In a small pneumatic vane drive, air at 0.69 MPa must not slip from one side of the vane to the other past the end of the rotating drum. The drum is 20 mm across, its end stands 1.75 mm from a flat fixed plate, a 12 mm shaft passes through both, and the vane and the fixed wall begin right at the drum's edge. The seal sits in that gap, greased, while the shaft turns up to 90° each way at 150°/s; we need 60 a year.

A flat ring fills this gap completely, and a moulded profile would gain nothing, so I cut it from 2 mm nitrile sheet. Nitrile suits greased air seals.

The thickness sets the sealing force. In a 1.75 mm gap the ring is squeezed by 0.25 mm, or 12.5 %. That closes the path without loading the drum heavily; the friction is to be measured on the finished drive. Sheet sold as 2 mm can be 0.2 mm or more out, which could leave almost no squeeze. So the sheet must be measured first, and rings cut only where it is 1.9 to 2.1 mm thick; the squeeze is then 0.15 to 0.35 mm, or 8 to 17 %.

The hole is 11.6 mm, so the ring stretches onto the 12 mm shaft and turns with it, rubbing on the fixed plate and, at its rim, on the fixed wall. Once fitted, the outside should be 20 mm, level with the drum. A smaller ring would leave a leak path at the drum's edge, and a larger one would foul the vane. But rubber keeps its volume: on the shaft and squeezed to 1.75 mm, a ring cut to 20 mm spreads to √(12² + (20² − 11.6²) × 2 / 1.75) = 21.2 mm. It then stands 0.6 mm past the drum's edge, into the vane and the fixed wall. So I cut the outside to 19 mm, which spreads to √(12² + (19² − 11.6²) × 2 / 1.75) = 20.1 mm when fitted. Sheet of 1.9 to 2.1 mm makes that 19.7 to 20.4 mm. Where the ring is small, the rubber lips of the vane and the fixed wall close the gap, as they reach 0.4 mm inside the drum's edge. Where it is large, its rim presses up to 0.2 mm against the vane, which turns with it, and just fills the fixed wall's running gap of 0.2 mm.

The model, in FreeCAD:

```python
"""Small drum seal."""

import FreeCAD as App
import Part
from FreeCAD import Vector

RING_T = 2
SMALL = dict(drum=20, shaft=12)

inside = SMALL["shaft"] - 0.4
outside = SMALL["drum"] - 1  # stretched and squeezed, it spreads to the drum's edge

base = Vector(0, 0, -RING_T / 2)
seal = Part.makeCylinder(outside / 2, RING_T, base)
seal = seal.cut(Part.makeCylinder(inside / 2, RING_T, base))

result = seal
Part.show(result)
```
